A wire spool rides on the side of a welding robot's turret, and this piece carries it; the maker builds 300 robots a year. Take the spool's axis as datum. The turret offers an upright pad, 28 × 46 mm, with two M8 threads 51 mm forward of that axis and 108 and 132 mm below it. The spool's hub is held by three M6 screws on a 44 mm circle, the first one 10° below the forward direction. Spool, hub, guard drum and wire outlet weigh 7 kg together, with their centre about 55 mm out from the pad's face. The turret starts and stops hard, which can double the bending at the pad. Spatter and dust reach the place.

Hub and pad face the same way, so one flat plate joins them. I cut it by laser from 8 mm S235 and paint it; there is nothing to bend or weld.

The weight bends the plate with 7 kg × 9.81 × 55 mm = 3.8 N·m. The weakest line runs through a foot hole, where 48 mm of width less 9 mm remain: 39 × 8² / 6 = 416 mm³. That gives 9 MPa at rest, and about 18 MPa when the turret brakes.

A 75 mm square with three Ø6.6 holes backs the hub, and one of its corners points the way of the first hole. From its lower front side a leg runs down and forward to the foot, which has two Ø9 holes for the M8 screws. The leg's corners are rounded by up to 20 mm.

CAD program (CadQuery, mm):

```python
"""Spool holder. The origin lies on the spool's axis, in the face that meets the turret's pad; x points forward, y down and z away from the turret."""

from math import cos, radians, sin, sqrt
import cadquery as cq

CLEAR = {3: 3.4, 4: 4.5, 5: 5.5, 6: 6.6, 8: 9, 10: 11, 12: 13, 14: 15.5, 32: 32.5}


def polar(r, angle, at=(0, 0)):
    return at[0] + r * cos(radians(angle)), at[1] + r * sin(radians(angle))


def ring(pcd, count, start=0, at=(0, 0)):
    return [polar(pcd / 2, start + 360 * k / count, at) for k in range(count)]


SPOOL_AT = (-135, 424)
SPOOL_FOOT = (-84, 304)
TURRET_SPOOL = ring(24, 2, 90, SPOOL_FOOT)
HUB_PCD, HUB_START = 44, 10
HUB_SPOTS = ring(HUB_PCD, 3, HUB_START)
HOLDER_T = 8
HOLDER_PLATE = 75
HOLDER_LEG = [(32, 23, 6), (67, 98, 20), (67, 145, 10), (19, 145, 10), (19, 113, 20)]


def figure(corners, thickness):
    """A polygonal plate. The third number rounds that corner."""
    plate = cq.Workplane("XY").polyline([c[:2] for c in corners]).close().extrude(thickness)
    for u, v, size in corners:
        plate = plate.edges(cq.selectors.NearestToPointSelector((u, v, thickness / 2))).fillet(size)
    return plate


def drills(spots, d):
    return cq.Workplane("XY").pushPoints(spots).circle(d / 2).extrude(HOLDER_T)


corners = ring(sqrt(2) * HOLDER_PLATE, 4, HUB_START + 90)
holder = (
    figure([(*corner, 3) for corner in corners] + HOLDER_LEG, HOLDER_T)
    .cut(drills(HUB_SPOTS, CLEAR[6]))
    .cut(drills([(x - SPOOL_AT[0], SPOOL_AT[1] - z) for x, z in TURRET_SPOOL], CLEAR[8]))
)

result = holder
```
